- The middle of a fanless servo motor's body: it holds the stator, passes on about 65 W of heat and joins the two ends.
- Datum: front joint face, z = 0. The rear joint is at z = 128.5.
- Stator: steel stack, 74.09 mm outside, from z = 44 to 119, put in from the rear. It reacts 9 N m.
- Front flange: spigot 73.96 mm, 10.5 mm long, O-ring of 1.5 mm cord; M4 screws at (±35.4, ±25) reach in 9.9 mm; 3 mm dowel at (18, -36).
- Rear shield: spigot 73.96 mm, 6 mm long, with the same cord; M4 screws at (±34.3, ±24.3) reach in 9.5 mm; 3 mm dowel at (37.2, -14.8).
- Four M6 mounting screws at (±35.4, ±35.4) enter the flange from behind; their 10 mm heads rest on it at z = 0.
- The motor runs on 400 V. Its protective earth is fixed to the rear shield and reaches the housing and the flange through bare joint faces and the screws.
- The body stays inside a 90 mm square. Dust and splashes. 10,000 a year.

One outside section can serve the full length, so the housing is sawn from a 6063-T6 extrusion, then bored, drilled, tapped and painted. Both joint faces, the bore and the threads are masked: paint on the joint faces could cut the housing off from earth.

The section is 80 mm square, with 3 mm at the flats round a 74 mm bore. The corners hold the M4 threads. They are chamfered 14.5 mm and grooved to a 6 mm radius about each mounting screw, which gives its head 1 mm of room.

The stack is shrunk in with 0.09 mm of interference. That stretches the wall by about 69,000 x 0.09 / 74 = 84 MPa on average, which 6063-T6 bears. The extruded bore of 72.8 mm stays as it is between the stack and the front mouth, and forms a 0.6 mm shoulder, with an undercut so that the first sheet seats flat.

Both mouths open to 75 mm over 1.4 mm, to lead the O-rings in. The dowels sit tight here; the neighbours give them play.

CAD program (CadQuery, mm):

```python
"""Stator housing."""

import cadquery as cq
from math import cos, radians

STOCK = 0.5  # how far the front cut's taper is drawn inside the extruded bore
PITCH = {3: 0.5, 4: 0.7, 5: 0.8}
HOLE_LEAD, RUN_OUT = 0.3, 2  # chamfer of tapped and reamed holes; pitches drilled past a thread
FRONT_DOWEL, REAR_DOWEL = (18, -36), (37.2, -14.8)
DOWEL_D = 3
DOWEL_DEPTH = 3.3
DOWEL_DRILL = 2.8
REAMER_ROOM = 0.6
BORE_D = 74
MOUTH_L, MOUTH_STEP = 1.4, 0.5  # lead-in for the O-ring
FLANGE_T = 10.5
MOUNT_CIRCLE = 100
MOUNT_XY = MOUNT_CIRCLE / 2 * cos(radians(45))
FLANGE_HUB_END = 21
FLANGE_SPIGOT_L = FLANGE_HUB_END - FLANGE_T
FLANGE_SCREW_Y = 25
BODY_W = 80
HOUSING_AT = FLANGE_T
SHIELD_AT = 139
HOUSING_L = SHIELD_AT - HOUSING_AT
HOUSING_CLIP, RELIEF_R, HOUSING_EDGE_R = 14.5, 6, 0.5
PROFILE_BORE = 72.8
HOUSING_THREAD = 12
UNDERCUT_W, UNDERCUT = 1.1, 0.3  # at shoulders
SHIELD_SCREW_X = 34.3
SHIELD_SCREW_Y = 24.3
COVER_SEAT = 7
STACK_AT = 54.5


def corners(x, y):
    return [(x, y), (-x, y), (-x, -y), (x, -y)]


FLANGE_SCREWS = corners(MOUNT_XY, FLANGE_SCREW_Y)
SHIELD_SCREWS = corners(SHIELD_SCREW_X, SHIELD_SCREW_Y)
FRONT_FACE = cq.Plane(origin=(0, 0, 0), xDir=(1, 0, 0), normal=(0, 0, -1))
REAR_FACE = cq.Plane(origin=(0, 0, HOUSING_L), xDir=(1, 0, 0), normal=(0, 0, 1))


def turned(points):
    """A half section through (radius, z), revolved about z."""
    return cq.Workplane("XZ").polyline(points).close().revolve(360, (0, 0, 0), (0, 1, 0))


def inside_of(contour):
    """All that lies between a contour and the axis."""
    return turned([(0, contour[0][1]), *contour, (0, contour[-1][1])])


def blind_holes(plane, places, diameter, depth, drill, deeper):
    """The room of chamfered holes under a plane, each with its drilled end and the drill's point."""
    r, end = diameter / 2, -depth - deeper
    pilot = [(drill / 2, -depth), (drill / 2, end)] if deeper else []
    hole = turned(
        [(0, 0), (r + HOLE_LEAD, 0), (r, -HOLE_LEAD), (r, -depth), *pilot, (0, end - 0.3 * drill)]
    ).val()
    return cq.Workplane(plane).pushPoints(places).eachpoint(lambda at: hole.moved(at), True)


def tapped_holes(plane, places, size, depth):
    return blind_holes(plane, places, size, depth, size - PITCH[size], RUN_OUT * PITCH[size])


def dowel_hole(plane, place):
    return blind_holes(plane, place, DOWEL_D, DOWEL_DEPTH, DOWEL_DRILL, REAMER_ROOM)


def from_front(places):
    """Places as they lie on FRONT_FACE."""
    return [(x, -y) for x, y in places]


MOUTH = [(BORE_D / 2 + MOUTH_STEP, 0), (BORE_D / 2, MOUTH_L)]
STATOR_STOP = STACK_AT - HOUSING_AT
STATOR_SEAT = [*[(r, HOUSING_L - z) for r, z in MOUTH], (BORE_D / 2, STATOR_STOP)]
FLANGE_SEAT = [
    (PROFILE_BORE / 2 - STOCK, FLANGE_SPIGOT_L + 1 + COVER_SEAT),
    (BORE_D / 2, FLANGE_SPIGOT_L + 1),
    *MOUTH[::-1],
]

# the way to the mounting screws
reliefs = (
    cq.Workplane("XY")
    .polarArray(MOUNT_CIRCLE / 2, 45, 360, 4)
    .circle(RELIEF_R)
    .extrude(HOUSING_L)
)
bore = cq.Workplane("XY").circle(PROFILE_BORE / 2).extrude(HOUSING_L)
undercut = (
    cq.Workplane("XY", origin=(0, 0, STATOR_STOP))
    .circle(BORE_D / 2 + UNDERCUT)
    .extrude(UNDERCUT_W)
)

housing = (
    cq.Workplane("XY")
    .rect(BODY_W, BODY_W)
    .extrude(HOUSING_L)
    .edges("|Z")
    .chamfer(HOUSING_CLIP)
    .cut(reliefs)
    .edges("|Z")
    .fillet(HOUSING_EDGE_R)
    .cut(bore)
    .cut(inside_of(STATOR_SEAT))
    .cut(undercut)
    .cut(inside_of(FLANGE_SEAT))
    .cut(tapped_holes(FRONT_FACE, FLANGE_SCREWS, 4, HOUSING_THREAD))
    .cut(dowel_hole(FRONT_FACE, from_front([FRONT_DOWEL])))
    .cut(tapped_holes(REAR_FACE, SHIELD_SCREWS, 4, HOUSING_THREAD))
    .cut(dowel_hole(REAR_FACE, [REAR_DOWEL]))
)

result = housing
```
